The hood over a riveting machine needs a front and two side walls. It carries no machine forces, only displays of 3.5 and 1 kg and two doors of about 6 kg. Heights are from the deck; x is from the middle of the front.

- Outside 900 mm wide and 870 mm deep; 1,258.5 mm high up to a welded roof with 40 mm corner radii. A rear wall closes the back.
- Loading opening: 600 × 730 mm, open at the deck.
- Monitor body 362 × 286 mm at x −183, height 964.
- Touch panel body 258 × 198 mm at x 205, height 943, on a plate of 333 × 232 mm with M4 screws at (±150, ±104) and (0, −111) about its middle. The panel's clamps stand up to 6 mm outside the sides of its body and press on the plate from behind.
- Four 22 mm controls at x 95, 172, 245 and 315, height 798.
- A door of 550 × 950 mm in each side, its middle 402 mm behind the front and 580 mm high, with 3 mm gaps.
- Steel angles are welded inside as stiffeners.
- 60 a year.

Front and sides come from one DC01 sheet, 1.52 mm thick, so there is no seam at the corners the operator sees. The blank is about 2,600 × 1,259 mm. Every opening is cut by laser while it is flat, then the two corners are rolled to a 40 mm outside radius to meet the roof.

The sheet can be thin because the angles inside stiffen it and no riveting force reaches it.

The monitor's cut-out has 1 mm of play all round. The touch panel's is 282 × 202 mm, 12 mm wider than the body on each side, because the clamps reach through it to the back of the plate, which covers the edge. That plate needs threads, and 1.5 mm sheet holds none, so five 5.4 mm holes take clinch nuts. Controls get 22.3 mm holes.

The door openings are 556 × 956 mm. The loading opening has 10 mm corner radii, and 57 mm of sheet remain between it and the controls.

CAD program (build123d, mm):

```python
"""Hood shell. Front and both sides from one sheet, with rolled corners.

z is up from the floor, and the deck lies at z = 575; y runs to the rear, and the hood's front lies at y = 110."""

from build123d import *

SKIN = 1.52
CLINCH_HOLE = {3: 4.2, 4: 5.4}
WIDTH, DEPTH, HEIGHT = 900, 980, 1835
CORNER = 40  # outside radius of the front corners
DECK_Z = 575
HOOD_Y = 110
OPENING_W, OPENING_TOP, OPENING_R = 600, 1305, 10
DOOR = (550, 950)
DOOR_AT = (512, 1155)
DOOR_GAP = 3
MONITOR_BODY = (362, 286)
MONITOR_AT = (-183, 1539)
TOUCH = (274, 213)
TOUCH_BODY = (258, 198)
TOUCH_AT = (205, 1518)
TOUCH_SCREWS = [(-150, -104), (150, -104), (-150, 104), (150, 104), (0, -111)]
BUTTON_HOLE = 22.3
BUTTON_Z = 1373
SELECTOR_XS, RESET_X, STOP_X = (95, 315), 172, 245
FRONT = (0, -1, 0)
REAR = (0, 1, 0)
RIGHT = (1, 0, 0)
HANG = (Align.CENTER, Align.CENTER, Align.MAX)


def facing(way, at=(0, 0, 0), x=None):
    """A place whose z points along way."""
    return Plane(origin=at, z_dir=way, x_dir=x).location


def drill(points, way, d, depth):
    """Holes in a face that looks along way."""
    with Locations(*[facing(way, p) for p in points]):
        Cylinder(d / 2, depth, align=HANG, mode=Mode.SUBTRACT)


def folded(points, t, radii=None, plane=Plane.XY):
    """The section of a folded sheet: points trace one face, the metal lies to their left, radii are inside radii."""
    p = [Vector(*q) for q in points]
    ways = [(b - a).normalized() for a, b in zip(p, p[1:])]
    lefts = [Vector(-w.Y, w.X) for w in ways]
    other = [q + (a + b) * (t / (1 + a.dot(b))) for q, a, b in zip(p, lefts[:1] + lefts, lefts + lefts[-1:])]
    with BuildSketch(plane) as section:
        Polygon(*[(q.X, q.Y) for q in p + other[::-1]], align=None)
        for k, r in enumerate(radii or [t] * (len(p) - 2), 1):
            inside, outside = (other[k], p[k]) if ways[k - 1].cross(ways[k]).Z > 0 else (p[k], other[k])
            fillet(section.vertices().sort_by_distance(inside)[0], r)
            fillet(section.vertices().sort_by_distance(outside)[0], r + t)
    return section.sketch


def window(place, size, deep, r=2):
    """A cut-out with round corners, deep to both sides of place."""
    with BuildSketch(Plane(place)) as outline:
        RectangleRounded(*size[:2], r)
    extrude(outline.sketch, deep, both=True, mode=Mode.SUBTRACT)


def on_front(x, z, y=HOOD_Y):
    return facing(FRONT, (x, y, z), RIGHT)


w = WIDTH / 2
with BuildPart() as hood:
    extrude(folded([(-w, DEPTH), (-w, HOOD_Y), (w, HOOD_Y), (w, DEPTH)], SKIN, [CORNER - SKIN] * 2, Plane.XY.offset(DECK_Z)), HEIGHT - SKIN - DECK_Z)
    window(on_front(0, DECK_Z), (OPENING_W, 2 * (OPENING_TOP - DECK_Z)), SKIN, OPENING_R)
    window(on_front(*MONITOR_AT), [v + 2 for v in MONITOR_BODY], SKIN, 1)
    window(on_front(*TOUCH_AT), (TOUCH[0] + 8, TOUCH_BODY[1] + 4), SKIN)
    drill([(TOUCH_AT[0] + x, HOOD_Y, TOUCH_AT[1] + z) for x, z in TOUCH_SCREWS], FRONT, CLINCH_HOLE[4], SKIN)
    drill([(x, HOOD_Y, BUTTON_Z) for x in (*SELECTOR_XS, RESET_X, STOP_X)], FRONT, BUTTON_HOLE, SKIN)
    window(facing(RIGHT, (0, *DOOR_AT), REAR), [v + 2 * DOOR_GAP for v in DOOR], w, 1)

result = hood.part
```
